- Fixed half of an arm hinge on a folding hexacopter; 360 a year.
- Datum: pivot axis, X outboard, Z up, mm.
- It sits between two plates, at z = −7 and z = 31, which end at x = −6. Both have 3.6 holes at x = −14 and −27, y = ±14.5; the lower one also has 3.1 locating holes at x = −20.5, y = ±14.5.
- The arm's knuckle turns on a 5 mm pin and is 32 wide over its bushes. Its stop faces lie 5.5 from the pivot. With the arm out, it bears at z = 14 to 18; folded by 93°, below z = −5.
- An M8 × 1 index plunger stands upright at x = 6. Its 15 mm thread must end 0.5 above the knuckle's land at z = 23.4.
- Motor leads with a 10 mm plug pass through at z = 13, in bushes of 16 outside diameter.
- Thrust: 27 N upward, 348 outboard.

Thrust makes 27 × 0.348 = 9.4 N m, which arrives as 590 N on the stop face and the same on the pin. Each cheek takes half: 295 N on 5 × 3 mm is 20 MPa, easy for 6061-T6. I mill it from solid, because stop face, pivot and latch thread must agree closely.

The cheeks are 3 mm thick and 32 mm apart. Above the knuckle they join in an 8 mm bridge, which gives the plunger eight turns of thread. The stop is a 5 mm wall at x = −5.5, used by both ends of the fold.

Behind it, top and bottom bars of 6 mm lie against the plates and are tapped M3. Two dowels in the lower bar locate the fork, so the screws needn't. A window from the side empties the block between the bars, a pocket of 16 × 20 mm from above goes through both bars, and a 16 mm hole in both walls takes the lead bushes. Inside corners have radii of 2.5 mm or more for the cutters.

The part in build123d (millimetres):

```python
"""Fork."""

from build123d import *

M3 = 3
DOWEL_D = 3
CORNER = 3.5  # inside corners of milled and routed pockets
SMALL_CORNER = 2.5
BAY_Z = 422
BAY_H = 38
PIVOT_Z = 429
PIVOT_D = 5
PIVOT_FLANGE_T = 1
AXIS_UP = 11.5
KNUCKLE_W = 30
KNUCKLE_LOW = 17
STOP = KNUCKLE_LOW - AXIS_UP  # from the pivot to both stop faces
FORK_W, FORK_BACK, FORK_NOSE, FORK_BAR = 38, 33, 13, 6
FORK_GAP = KNUCKLE_W + 2 * PIVOT_FLANGE_T
NOSE_TOP, NOSE_START, BRIDGE = 34, -0.5, 8  # the raised bridge that carries the latch
FORK_LOW = PIVOT_Z - BAY_Z
FORK_TOP = BAY_H - FORK_LOW
FORK_MID, FORK_WINDOW, FORK_POCKET = -20.5, 20, (16, 20)
FORK_PITCH = (13, 29)
FORK_SCREWS = [(FORK_MID + sx * FORK_PITCH[0] / 2, sy * FORK_PITCH[1] / 2) for sx in (-1, 1) for sy in (-1, 1)]
FORK_DOWELS = [(FORK_MID, sy * FORK_PITCH[1] / 2) for sy in (-1, 1)]
FORK_HOLE = 16
FORK_HOLE_Z = 13
LATCH_D = 8  # body's thread
LATCH_X = 6

foot = (NOSE_START - NOSE_TOP + FORK_TOP, FORK_TOP)
with BuildPart() as fork:
    with BuildSketch(Plane.XZ) as side:
        Polygon((-FORK_BACK, -FORK_LOW), (FORK_LOW, -FORK_LOW), (FORK_NOSE, 0), (FORK_NOSE, NOSE_TOP), (NOSE_START, NOSE_TOP), foot, (-FORK_BACK, FORK_TOP), align=None)
        fillet(side.vertices().sort_by_distance(foot)[0], 6)
        fillet(side.vertices().filter_by(lambda v: v.X > 0 and v.Y < 1), FORK_LOW)
        with Locations((FORK_MID, FORK_TOP - BAY_H / 2)):
            RectangleRounded(FORK_WINDOW, BAY_H - 2 * FORK_BAR, CORNER, mode=Mode.SUBTRACT)
        Circle(PIVOT_D / 2, mode=Mode.SUBTRACT)
    extrude(amount=FORK_W / 2, both=True)
    with BuildSketch(Plane.YZ.offset(-STOP)):
        with Locations((0, NOSE_TOP - BRIDGE)):
            RectangleRounded(FORK_GAP, 2 * BAY_H, SMALL_CORNER, align=(Align.CENTER, Align.MAX))
    extrude(amount=FORK_NOSE + STOP, mode=Mode.SUBTRACT)
    with Locations(Plane.YZ * Pos(0, FORK_HOLE_Z)):
        Hole(FORK_HOLE / 2, FORK_BACK)  # for the motor leads
    with BuildSketch():
        with Locations((FORK_MID, 0)):
            RectangleRounded(*FORK_POCKET, CORNER)
    extrude(amount=BAY_H, both=True, mode=Mode.SUBTRACT)
    with Locations(*FORK_SCREWS):
        Hole(M3 / 2, BAY_H)
    with Locations(*[(x, y, -FORK_LOW) for x, y in FORK_DOWELS]):
        Hole(DOWEL_D / 2, FORK_BAR)
    with Locations((LATCH_X, 0, NOSE_TOP)):
        Hole(LATCH_D / 2, BRIDGE)  # M8 x 1 for the index plunger

result = fork.part
```
